The hip belt of an arm-support vest carries a 3 mm thick metal frame on its outside, and this piece holds the frame's right wing against the belt. Measured from the belt's middle, the wing's lower edge runs from 75 mm out and 49 mm down to 165 mm out and 26 mm down; its upper corner lies 152 mm out and 50 mm up. The frame continues past the belt's middle to the other hip, so the inner side must stay open. The wing goes in from above, past a 6 mm wide zip whose lower edge lies 47 mm up and rises toward the hip. Below the wing and beyond its tip, a 3 mm thick welt, sewn to the belt, fills the gap between the belt and this piece. With both arms loaded, the wing presses down with 95 N. The belt curves round the hip, gets sweaty and is washed often; 150 are needed a year.

The piece must hold a stiff plate on a curved belt and still let it out for washing. I cut it from 1 mm fabric, which follows the hip without forming.

The pattern runs from about 60 to 176 mm out. Its lower edge lies 4 to 6 mm below the wing, which leaves a margin for sewing while the wing stays close to the bottom, where the 95 N arrive. The upper edge starts 53.5 mm up, level with the top of the zip, and rises to 66 mm at the outer end to follow it.

One line of stitches runs 170 mm out, 5 mm beyond the wing's farthest corner, and closes that end. Another hems the open inner edge, where the frame passes through. A third runs 2 mm inside the lower edge, from 80 to 170 mm out, through the welt into the belt. Without it only the welt would take the 95 N there, and the wing could ride over it and slip out below. The last joins the piece to the zip: it runs 9 to 10 mm inside the upper edge, from 66 to 163 mm out, through the zip's lower tape only. That is 3 to 4 mm below the zip's teeth, so the slider runs free under the edge. The corners are rounded, by 6 mm at the hip and by 10 and 14 mm inside.

CAD program (FreeCAD, mm):

```python
"""Right lumbar pocket."""

import math
import FreeCAD as App
import Part
from FreeCAD import Vector

FACING_T = 1
BELT_PAD_T = 5
SEAM = (1, 0.25)  # a line of stitches: width and depth
BELT_FACE = BELT_PAD_T + FACING_T
BELT_FLARE = 11
BELT_BENDS = [(30, 35, 150), (136, 55, 140), (285, 70, 55)]
LUMBAR_T = 3
LUMBAR_POCKET = [(66, -55, 14), (176, -29, 6), (176, 66, 6), (125, 53.5, 150), (60, 53.5, 10)]
POCKET_SEAMS = [((70, -44), (64.5, 44)), ((170, -24), (170, 58)),
                ((80, -49.6), (170, -28.4)),  # through the welt into the belt
                ((66, 44.5), (126, 44.5)), ((126, 44.5), (163, 53.5))]  # through the zip's lower tape only
REACH = 200  # half the length of a bend line, well past the cloth


def outline(corners):
    """A flat face through corners (x, y, radius)."""
    points = [Vector(x, y, 0) for x, y, _ in corners]
    runs = []
    for i, point in enumerate(points):
        before = (point - points[i - 1]).normalize()
        after = (points[(i + 1) % len(points)] - point).normalize()
        turn = before.getAngle(after)
        leg = corners[i][2] * math.tan(turn / 2)
        crown = point + (after - before).normalize() * (leg * math.tan(turn / 4))
        runs.append((point - before * leg, crown, point + after * leg))
    edges = []
    for run, following in zip(runs, runs[1:] + runs[:1]):
        edges.append(Part.Arc(*run).toShape())
        edges.append(Part.LineSegment(run[-1], following[0]).toShape())
    return Part.Face(Part.Wire(edges))


def trace(ends, width):
    """A flat strip of the given width along a straight seam."""
    start, end = [Vector(x, y, 0) for x, y in ends]
    way = (end - start).normalize()
    side = Vector(-way.y, way.x, 0) * (width / 2)
    return Part.Face(Part.makePolygon([start - side, end - side, end + side, start + side, start - side]))


def on_drum(face, radius, height, thickness):
    """A flat face rolled onto a drum around the y axis, with its middle on top and its sides square to the drum."""
    inner = radius + height
    outer = inner + thickness
    box = face.BoundBox
    middle = box.Center.x

    def seen(level):
        """The outline as seen from the drum's axis, on a plane at this level."""
        edges = []
        for edge in face.OuterWire.OrderedEdges:
            first, last = edge.ParameterRange
            count = 6 + int(edge.Length / 8)
            flat = [edge.valueAt(first + (last - first) * i / count) for i in range(count + 1)]
            points = [Vector(level * math.tan((p.x - middle) / radius), p.y, level) for p in flat]
            if abs(flat[-1].x - flat[0].x) < 1e-6:
                edges.append(Part.LineSegment(points[0], points[-1]).toShape())
            else:
                curve = Part.BSplineCurve()
                curve.interpolate(Points=points, Parameters=[i / count for i in range(count + 1)])
                edges.append(curve.toShape())
        return Part.Wire(edges)

    low = inner * math.cos(box.XLength / 2 / radius) - 1
    wedge = Part.makeLoft([seen(low), seen(outer + 1)], True, True)
    base, axis = Vector(0, -REACH, 0), Vector(0, 1, 0)
    tube = Part.makeCylinder(outer, 2 * REACH, base, axis).cut(Part.makeCylinder(inner, 2 * REACH, base, axis))
    return wedge.common(tube), middle


def lay(pattern, height, thickness):
    """The pattern laid on the belt at a height above it, and thickened outwards."""
    pieces = []
    flat = App.Placement()
    done = 0
    for x, angle, radius in BELT_BENDS:
        line = App.Placement(Vector(x, 0, 0), App.Rotation(Vector(0, 0, 1), BELT_FLARE))
        place = flat * line
        local = pattern.transformed(line.inverse().toMatrix())
        start = x * math.cos(math.radians(BELT_FLARE))
        span = math.radians(angle) * radius

        # the flat before the bend
        gap = start - done
        strip = Part.makePlane(gap, 2 * REACH, Vector(-gap, -REACH, 0))
        for face in local.common(strip).Faces:
            slab = face.translated(Vector(0, 0, height)).extrude(Vector(0, 0, thickness))
            pieces.append(slab.transformed(place.toMatrix()))

        # the bend
        strip = Part.makePlane(span, 2 * REACH, Vector(0, -REACH, 0))
        for face in local.common(strip).Faces:
            rolled, middle = on_drum(face, radius, height, thickness)
            turn = App.Placement(Vector(0, 0, -radius), App.Rotation(Vector(0, 1, 0), math.degrees(middle / radius)))
            pieces += [solid.transformed((place * turn).toMatrix()) for solid in rolled.Solids]

        roll = App.Placement(Vector(0, 0, -radius), App.Rotation(Vector(0, 1, 0), angle))
        back = App.Placement(Vector(-span, 0, radius), App.Rotation())
        flat = place * roll * back * line.inverse()
        done = start + span

    if len(pieces) == 1:
        return pieces[0]
    return pieces[0].fuse(pieces[1:], 1e-5)


def make_right_lumbar_pocket():
    height = BELT_FACE + LUMBAR_T
    pocket = lay(outline(LUMBAR_POCKET), height, FACING_T)
    for ends in POCKET_SEAMS:
        pocket = pocket.cut(lay(trace(ends, SEAM[0]), height + FACING_T - SEAM[1], 2 * SEAM[1]))
    return pocket.removeSplitter()


result = make_right_lumbar_pocket()
Part.show(result)
```
